Two folding propeller blades need a common cover that keeps them on their pivots. The pivots stand 11 mm either side of a 4 mm motor shaft, whose end comes up into the cover and centres it. At each pivot an M3 screw with a 5.7 mm head clamps the cover down on a 6 mm steel bush, and an 11 mm spring washer presses up against it from the blade. At top speed each blade pulls outward with about 430 N, and the cover ties the upper ends of the bushes together. It turns at up to 6,500 rpm, outdoors, and has to be balanced by its shape. With one on each of four rotors, the year's quantity is 480.

The cover is a tie between two pivots, so a flat strip is enough. I cut it by laser from 1.52 mm 5052 aluminium and tumble the edges.

It is a slot shape 33 mm long and 11 mm wide. Its round ends are centred on the pivots and match the spring washers, so each washer lies wholly under metal and nothing sticks out beyond it. The shape is symmetrical about the shaft.

The holes are 3.2 mm for the screws and 4.3 mm for the shaft. The weakest section is across the shaft hole: (11 - 4.3) x 1.52 = 10.2 mm². If the cover takes half of a blade's pull, 215 N, the stress there is about 21 MPa, which is low for this alloy.

The model, in CadQuery:

```python
"""Propeller cap."""

import cadquery as cq

SHEET = 1.52
BOARD_HOLE = 3.2
BEARING_BORE = 4
BLADE_PIVOT = 11
CAP_L, CAP_W = 33, 11
BLADE_PIVOTS = [(-BLADE_PIVOT, 0), (BLADE_PIVOT, 0)]

result = (
    cq.Workplane("XY")
    .slot2D(CAP_L, CAP_W)
    .circle(BEARING_BORE / 2 + 0.15)
    .pushPoints(BLADE_PIVOTS)
    .circle(BOARD_HOLE / 2)
    .extrude(SHEET)
)
```
